Two planetary stages in an actuator share one fixed ring, which also joins the bearing sleeve to the motor. Distances run rearward from the sleeve's rim.

- Sleeve: spigot 6.83 mm across, 0.7 long, pressed in. A lock nut, 5.8 over corners, turns inside up to 1.65.
- Planets: 24 teeth, module 0.1, shift -0.3, 1.8 off the axis, from 3.0 to 4.4 and 5.6 to 7.0.
- Motor: 8.0 across, bonded in from 7.25, behind a 0.2 washer 7.9 across.
- Barrel: bore 8.0 up to 6.15, then 9.0. Keyways on both sides, 2.0 wide between radii 4.6 and 5.5; a 3 mm channel below to 5.5.
- A clamp ring presses at 9.25, from 8.24 across outwards. This force must reach the sleeve, not the barrel.
- A strip 5.1 to 5.5 below the axis hangs on this part by a window 1.77 long and 1.82 wide.
- Reaction torque 50 mN m.

The planets ask for 60 internal teeth, 12 for the sun and twice 24. I make the rooms at both ends wider than the teeth's roots, 6.8 in front and 8.02 behind, so one broach passes right through and both stages line up. A cone leads the planets in.

The body is 7.96 across. The rear 2.8 mm widen to 8.9 to give the motor's socket a wall of 0.44 and the clamp ring a face. This collar stops 0.3 short of the barrel's step, so the clamping force goes on to the sleeve.

In front, a disc 1.8 thick is milled away to three ears. Two, 1.85 wide, stand in the keyways. Each takes 50 / (2 x 4.95) = 5 N, about 4 MPa. The third reaches 5.4 below the axis, and the strip's window is pressed on it. 42CrMo4 suits fine teeth and thin walls, and it still turns and broaches.

The model, in CadQuery:

```python
"""Ring gear. The gearbox's case: sleeve in front, motor behind. Two ears take the reaction torque in the keyways, and the third carries the position strip."""

import math
import cadquery as cq

STROKE = 20
FIT = 0.04
BOND = 0.02
EDGE = 0.1
MILL_R = 0.8
ROD_WEB = 0.7
ROD_SOCKET_L = 3.2
CAP_X = 11
RETAINER_OUT = 0.9
RETAINER_LIP = 0.4
GLAND_L = 1
BUSH_L = 3.5
BUSH_X = CAP_X - RETAINER_OUT + RETAINER_LIP + GLAND_L
SEAT_D = 8
CHANNEL_OUT = 5.5
KEY_W = 1.85
KEY_OUT = 5.3
DAMPER_T = 0.5
ROD_HEAD_X = BUSH_X + BUSH_L + STROKE + DAMPER_T
NUT_X = ROD_HEAD_X + ROD_WEB
SLIDER_L = 3
NUT_FLANGE_L = 0.75
NUT_L = ROD_SOCKET_L + SLIDER_L + NUT_FLANGE_L
RADIAL_L = 1.8
THRUST_L = 3
SHIM_T = 0.2
WEB_T = 0.8
LOCK_L = 1.25
LOCK_GAP = 0.3
SLEEVE_X = NUT_X + NUT_L + DAMPER_T
RADIAL_X = SLEEVE_X
THRUST_X = RADIAL_X + RADIAL_L + SHIM_T
WEB_X = THRUST_X + THRUST_L
LOCK_X = WEB_X + WEB_T + THRUST_L
GAUGE_ZONE_L = 1.9
RIM_L = 0.7
SPIGOT_D = 6.8
RIM_X = WEB_X + WEB_T + GAUGE_ZONE_L
MODULE = 0.1
SUN_TEETH = 12
PLANET_TEETH = 24
SHIFT = 0.3
TOOTH_PLAY = 0.01
RING_TEETH = SUN_TEETH + 2 * PLANET_TEETH
PLANET_L = 1.4
CARRIER_T = 1
END_FLOAT = 0.05
SUN_COLLAR_L = 0.1
STAGE_L = CARRIER_T + PLANET_L + 2 * END_FLOAT
OUTPUT_X = LOCK_X + LOCK_L + LOCK_GAP
MIDDLE_X = OUTPUT_X + STAGE_L + SUN_COLLAR_L
WASHER_X = MIDDLE_X + STAGE_L
RING_X, RING_BORE, RING_EAR_L = RIM_X + RIM_L, MODULE * (RING_TEETH - 2), 1.8
RING_COLLAR_D = 8.9
RING_COLLAR_L = 2.8
RING_SOCKET_L = 2.2
CLAMP_X = WASHER_X + RING_SOCKET_L
RING_L = CLAMP_X - RING_X
MOTOR_D = 8
BOARD_GAP = 0.1


def polar(radius, degrees):
    return radius * math.cos(math.radians(degrees)), radius * math.sin(math.radians(degrees))


def turned(*points):
    """A turned piece from its half section, as (diameter, z)."""
    return cq.Workplane("XZ").polyline([(d / 2, z) for d, z in points]).close().revolve(360, (0, 0, 0), (0, 1, 0))


def keyed_round(d, key_w, boss_out, length):
    """A round with a key on each side and a boss below."""
    return (
        cq.Workplane("XY").circle(d / 2).extrude(length)
        .union(cq.Workplane("XY").rect(2 * KEY_OUT, key_w).extrude(length))
        .union(cq.Workplane("XY").center(0, -boss_out / 2).rect(KEY_W, boss_out).extrude(length))
        .edges("|Z")
        .filter(lambda e: math.hypot(e.Center().x, e.Center().y) < d / 2 + FIT)
        .fillet(MILL_R)
    )


def gear_outline(teeth, shift, play, tip_d, root_d):
    """Involute teeth of 20 degrees, one of them on +X; play thins each tooth."""
    pitch_r, angle = MODULE * teeth / 2, math.radians(20)
    base_r = pitch_r * math.cos(angle)
    tip_r, root_r = tip_d / 2, root_d / 2
    thickness = MODULE * (math.pi / 2 + 2 * shift * math.tan(angle)) - play

    def half_angle(r):
        roll = math.acos(min(base_r / r, 1))
        return math.degrees(thickness / 2 / pitch_r + math.tan(angle) - angle - math.tan(roll) + roll)

    flank, step = (root_r, (root_r + tip_r) / 2, tip_r), 360 / teeth
    outline = cq.Workplane("XY").moveTo(*polar(root_r, -half_angle(root_r)))
    for k in range(teeth):
        rise = [polar(r, k * step - half_angle(r)) for r in flank]
        fall = [polar(r, k * step + half_angle(r)) for r in flank[::-1]]
        outline = (
            outline.threePointArc(rise[1], rise[2])
            .threePointArc(polar(tip_r, k * step), fall[0])
            .threePointArc(fall[1], fall[2])
            .threePointArc(polar(root_r, (k + 0.5) * step), polar(root_r, (k + 1) * step - half_angle(root_r)))
        )
    return outline.close()


def ring_teeth():
    """The room inside the ring gear; a tooth of the ring stands on +X."""
    room = gear_outline(RING_TEETH, -SHIFT, -TOOTH_PLAY, MODULE * (RING_TEETH + 2.5 - 2 * SHIFT), RING_BORE)
    return room.extrude(RING_L).rotate((0, 0, 0), (0, 0, 1), 180 / RING_TEETH)


TEETH_FROM, TEETH_TO = OUTPUT_X - EDGE - RING_X, WASHER_X - RING_X


def ring_ears():
    return keyed_round(SEAT_D - FIT, KEY_W, CHANNEL_OUT - BOARD_GAP, RING_EAR_L)


d, collar, socket, cone = SEAT_D - FIT, RING_L - RING_COLLAR_L, MOTOR_D + BOND, (SPIGOT_D - RING_BORE) / 2
result = (
    ring_ears()
    .faces("<Z").edges().chamfer(EDGE)
    .union(turned((0, RING_EAR_L), (d, RING_EAR_L), (d, collar), (RING_COLLAR_D, collar), (RING_COLLAR_D, RING_L), (0, RING_L)))
    .cut(turned((0, 0), (SPIGOT_D + 2 * EDGE, 0), (SPIGOT_D, EDGE), (SPIGOT_D, TEETH_FROM),
                (RING_BORE, TEETH_FROM + cone), (0, TEETH_FROM + cone)))  # the cone leads the planets in
    .cut(turned((0, TEETH_TO), (socket, TEETH_TO), (socket, RING_L - EDGE), (socket + 2 * EDGE, RING_L), (0, RING_L)))
    .cut(ring_teeth())
)
```
